A sheet cover encloses the drive on each upright of a gantry. Its front, roof and floor are one folded 1.5 mm sheet; this part closes one side and holds the cover to the upright. Measure x outward from the upright's inner face, z from its sole.

- The upright's edge is 20 mm thick. It is vertical up to z = 50, at 213.5 mm from the upright's middle, then leans inward by 31°.
- It has M5 threads at x = 10, square to the edge. Their axes cross the cover's outer face, 1.5 mm off the edge, at heights of 22, 95 and 205 mm.
- Inside faces of the folded sheet: floor at z = −8.5, front at x = 298.5. The bend between them has a 1.5 mm inner radius.
- The roof's outer face runs from (300, 123) to (130, 270). From there a lip rises to z = 283, its inner face at x = 128.5.
- The outside must end flush with the folded sheet's edges.
- The cover weighs about 6 kg and shakes with the gantry.
- 300 a year.

The side has to follow an edge that changes direction once. A single 1.5 mm DC01 blank with one 31° bend at the knee does this; two flat pieces would need a weld along the most visible line. The blank is laser-cut, folded and welded inside the cover, then coated with it.

At the back the sheet overlaps the upright's edge from x = 2 to x = 20. Three 5.5 mm holes there take the screws, each square to its own flat, so the heads seat fully. With a matching side opposite, six screws share the 6 kg.

At the front the sheet ends at x = 298.5, against the inside of the cover's front. Under the sloping roof it stops 0.3 mm short, so that small folding errors do not push the roof up. The lower front corner is cut off by 1.5 mm to clear the bend there.

The model, in CadQuery:

```python
"""Cover left cheek."""

from math import atan2, cos, radians, sin, tan
import cadquery as cq

CLEAR = {3: 3.4, 4: 4.5, 5: 5.5, 6: 6.6, 8: 9, 10: 11}  # clearance holes
SKIN = 1.5  # sheet of the covers; an inner bend radius is one thickness unless it is given
UPRIGHT_WALL = 20
UPRIGHT_HALF = 215
UPRIGHT_KNEE = 50
UPRIGHT_LEAN = 31
COVER_X, COVER_UNDER, COVER_SHOULDER, COVER_LIP, COVER_TOP, COVER_EDGE = 300, -10, 123, (130, 270), 283, 2
COVER_SCREWS = (22, 95, 205)  # heights

COVER_SLOPE = atan2(COVER_X - COVER_LIP[0], COVER_LIP[1] - COVER_SHOULDER)

t, x, lip, low = SKIN, COVER_X - SKIN, COVER_LIP[0] - SKIN, COVER_UNDER + SKIN
lean = radians(UPRIGHT_LEAN)
setback = 2 * t * tan(lean / 2)  # from the knee to either end of the bend
knee = UPRIGHT_KNEE - setback


def under_roof(u):
    return COVER_SHOULDER + (COVER_X - u) / tan(COVER_SLOPE) - (t + 0.3) / sin(COVER_SLOPE)


def up_slope(z):
    """Distance from the knee to this height, along the leaning sheet."""
    return (z - UPRIGHT_KNEE) / cos(lean)


# Both flats are drawn on their outer faces and thickened inward
wall = (
    cq.Workplane("XZ", origin=(0, -UPRIGHT_HALF, 0))
    .polyline([(COVER_EDGE, low), (x - t, low), (x, low + t), (x, knee), (COVER_EDGE, knee)])
    .close()
    .pushPoints([(UPRIGHT_WALL / 2, z) for z in COVER_SCREWS if z <= UPRIGHT_KNEE])
    .circle(CLEAR[5] / 2)
    .extrude(-t)
)

bend_y = -UPRIGHT_HALF + 2 * t
bend = (
    cq.Workplane("XY", origin=(0, 0, knee))
    .moveTo(COVER_EDGE, -UPRIGHT_HALF)
    .lineTo(x, -UPRIGHT_HALF)
    .lineTo(x, -UPRIGHT_HALF + t)
    .lineTo(COVER_EDGE, -UPRIGHT_HALF + t)
    .close()
    .revolve(UPRIGHT_LEAN, (x, bend_y, 0), (COVER_EDGE, bend_y, 0))
)

leaning = (
    cq.Workplane(cq.Plane(origin=(0, -UPRIGHT_HALF, UPRIGHT_KNEE), xDir=(1, 0, 0), normal=(0, -cos(lean), sin(lean))))
    .polyline([
        (x, setback),
        (x, up_slope(under_roof(x))),
        (lip, up_slope(under_roof(lip))),
        (lip, up_slope(COVER_TOP)),
        (COVER_EDGE, up_slope(COVER_TOP)),
        (COVER_EDGE, setback),
    ])
    .close()
    .pushPoints([(UPRIGHT_WALL / 2, up_slope(z)) for z in COVER_SCREWS if z > UPRIGHT_KNEE])
    .circle(CLEAR[5] / 2)
    .extrude(-t)
)

result = wall.union(bend).union(leaning)
```
